- Closes the bottom of a micro servo, carries its control board and lets the lead out.
- Datum: centre of the base, x lengthwise, z up.
- Meets the middle case at z = 8, on a 20 × 8.4 mm rim with 0.9 mm corner radii. Two pegs, 0.8 mm long and 0.86 mm in from the rim's outer edge, enter the corners at (−10, 4.2) and (10, −4.2).
- Two 1 mm screws with 1.8 mm heads, 0.55 mm high, come from below at (−8.8, −3) and (8.8, 3). The heads seat at z = 0.7 and may not stand proud.
- Board 17.6 × 6.4 × 0.6 mm, less 1.3 mm (x) × 1.5 mm (y) at each of its two corners by the screws, underside at z = 2, pressed down by foam; its lower parts need 1.2 mm.
- A 6 mm motor at x = −6.14 hangs down to z = 3.3.
- Three 0.8 mm cores, side by side, leave at the +x end under the board. Adhesive is poured over their ends from outside.
- Dry use; the case drops into a 20.4 × 8.8 mm opening.
- 50,000 a year.

This is a thin box with many small details, needed 50,000 times, so I mould it in PA6-GF30. Walls and floor are 0.8 mm, with 0.5° of draft.

Four ledges rise 1.2 mm from the floor and carry the board's long edges at z = 2. That leaves the room its lower parts need.

The screw corners are 2.4 mm columns. Their heads sink into 0.7 mm recesses that run out to the case's corners, so a 0.55 mm head stays 0.15 mm inside the base. The motor comes close to one column, which I hollow to a 3.1 mm radius from z = 3 up. About 0.3 mm remains beside that screw hole.

The lead's notch is 4.2 mm wide and 1.6 mm high, and is open to the base as well as the end. A block of the cavity can then form it by shutting on the core, without a slide. Its sides slope 3° for that shut-off. It reaches 2.2 mm in, which gives access for the adhesive.

The part in CadQuery (millimetres):

```python
"""Lower case."""

import math
import cadquery as cq

LENGTH, WIDTH, CORNER = 20, 8.4, 0.9
LOWER_SEAM, UPPER_SEAM = 8, 16.3
WALL, DRAFT = 0.8, 0.5  # thinner only beside the motor and the screws
EDGE_ROUND = 0.2
SEAM_BREAK = 0.08
NOTCH_WIDTH, NOTCH_HIGH = 4.2, 1.6
NOTCH_DEEP, SHUT_OFF = 2.2, 3  # the notch runs on into the base
HEAD_RECESS_D = 2.1
HEAD_RECESS_DEEP = 0.7
SCREW_INSET = 1.2
SCREW_X, SCREW_Y = LENGTH / 2 - SCREW_INSET, WIDTH / 2 - SCREW_INSET
SCREWS = [(-SCREW_X, -SCREW_Y), (SCREW_X, SCREW_Y)]
COLUMN_D = 2.4
SCREW_CLEAR = 1.1
# Gears: module, teeth
MOTOR_PINION, WHEEL_1 = (0.12, 11), (0.12, 38)
PINION_1, WHEEL_2 = (0.15, 11), (0.15, 45)
PINION_4, OUTPUT_WHEEL = (0.22, 10), (0.22, 30)


def centres(pinion, wheel):
    module, teeth = pinion
    return module * (teeth + wheel[1]) / 2


OUTPUT_X = 5.4
PIN_A_X = OUTPUT_X - centres(PINION_4, OUTPUT_WHEEL)
PIN_B_X = PIN_A_X - centres(PINION_1, WHEEL_2)
MOTOR_X = PIN_B_X - centres(MOTOR_PINION, WHEEL_1)
DECK_UNDER = -3
LEAD_IN = 0.1
MOTOR_D = 6
MOTOR_LENGTH = 10
MOTOR_END_Z = UPPER_SEAM + DECK_UNDER - MOTOR_LENGTH  # from the base
BOARD_Z = 2
LEDGE_XS, LEDGE_Y = (-6.9, 6.2), 2.7


def level(z):
    return cq.Workplane("XY", origin=(0, 0, z))


def case_plan(inset=0):
    return (
        cq.Sketch()
        .rect(LENGTH - 2 * inset, WIDTH - 2 * inset)
        .vertices()
        .fillet(max(CORNER - inset, 0.3))
    )


def screw_corners(d):
    """A circle round each screw, run out to the case's corner."""
    return (
        cq.Sketch()
        .push([(x + math.copysign(d, x), y + math.copysign(d, y)) for x, y in SCREWS])
        .rect(3 * d, 3 * d)
        .reset()
        .vertices()
        .fillet(d / 2)
    )


def make_room():
    """The inside of the case, between its two screw columns."""
    depth = LOWER_SEAM - WALL
    room = level(LOWER_SEAM).placeSketch(case_plan(WALL)).extrude(-depth, taper=DRAFT)
    columns = level(LOWER_SEAM).placeSketch(screw_corners(COLUMN_D)).extrude(-depth, taper=-DRAFT)
    feet = level(0).placeSketch(screw_corners(COLUMN_D + WALL)).extrude(HEAD_RECESS_DEEP + WALL)
    return room.cut(columns).cut(feet)


def notch():
    """The lead's way out, through the edge between the base and the end wall."""
    return (
        level(0)
        .center(LENGTH / 2, 0)
        .rect(2 * NOTCH_DEEP, NOTCH_WIDTH)
        .extrude(NOTCH_HIGH, taper=SHUT_OFF)
    )


def make_lower_case():
    case = level(LOWER_SEAM).placeSketch(case_plan()).extrude(-LOWER_SEAM, taper=DRAFT)
    case = case.faces("<Z").edges().fillet(EDGE_ROUND)
    case = case.faces(">Z").edges().chamfer(SEAM_BREAK)
    # Room, with a foot round each screw column and ledges for the board
    case = case.cut(make_room())
    ledges = (
        level(WALL)
        .pushPoints([(x, side * (LEDGE_Y + WALL / 2)) for x in LEDGE_XS for side in (-1, 1)])
        .rect(WALL, WALL)
        .extrude(BOARD_Z - WALL, taper=DRAFT)
    )
    case = case.union(ledges)
    seat = MOTOR_END_Z - 0.3
    motor = (  # one column is hollowed for the motor
        level(seat)
        .center(MOTOR_X, 0)
        .circle(MOTOR_D / 2 + LEAD_IN)
        .extrude(LOWER_SEAM - seat, taper=-DRAFT)
    )
    case = case.cut(motor).cut(notch())
    # Screw holes, with their heads sunk into the corners
    heads = level(0).placeSketch(screw_corners(HEAD_RECESS_D)).extrude(HEAD_RECESS_DEEP)
    holes = level(0).pushPoints(SCREWS).circle(SCREW_CLEAR / 2).extrude(LOWER_SEAM)
    return case.cut(heads).cut(holes)


result = make_lower_case()
```
